- Stops a small air piston softly at one end of its stroke; the piston carries one pad at each end, so 20,000 a year.
- Datum: the flat face that the pad rests on. The opposing metal face meets the pad at 1.3 mm, which sets the stroke.
- A metal hub rises 0.6 mm from the datum, 5.4 mm across at its root and 5.8 at its widest. It must never strike the opposing face.
- Backing face: at least 9 mm across. Bore around it: 10 mm.
- Each stop brings up to 0.035 J, with 63 N of air force behind it. The parts behind are sized for a 430 N peak.
- Air must reach the piston face even when the pad is seated.
- Greased, -10 to +60 °C.

The energy has to go into less than 0.7 mm, the height left above the hub. A polyurethane of 92 Shore A is firm enough for that and still stretches over the hub. It is injection moulded, gated at the rim so that both faces stay clean.

The pad is 9 mm outside, 5.4 inside and 1.3 thick. At 430 N its 40.7 mm² carry about 11 MPa. I expect it to give 0.27 mm, to be confirmed by test. The 0.5 mm of space around it lets the rubber bulge; a confined pad would act almost like a solid.

The plain 5.4 mm bore grips under the hub's 5.8 mm rim, so no adhesive is needed.

Each face has one groove, 0.8 mm wide and 0.25 deep, which admits air when the pad is seated. With a groove on both faces, the pad cannot be fitted the wrong way round.

The model, in CadQuery:

```python
"""End pad. An air groove across each face, so that it goes in either way; drawn free."""

import cadquery as cq

BORE = 10
PAD_D, PAD_BORE, PAD_T = 9, 5.4, 1.3  # 92 Shore A, free to bulge
PAD_GROOVE_W, PAD_GROOVE_DEPTH = 0.8, 0.25  # lets air under a seated pad

pad = (
    cq.Workplane("XY")
    .circle(PAD_D / 2)
    .circle(PAD_BORE / 2)
    .extrude(PAD_T)
    .cut(cq.Workplane("XY").box(BORE, PAD_GROOVE_W, 2 * PAD_GROOVE_DEPTH))
    .cut(
        cq.Workplane("XY", origin=(0, 0, PAD_T))
        .box(PAD_GROOVE_W, BORE, 2 * PAD_GROOVE_DEPTH)
    )
)

result = pad
```
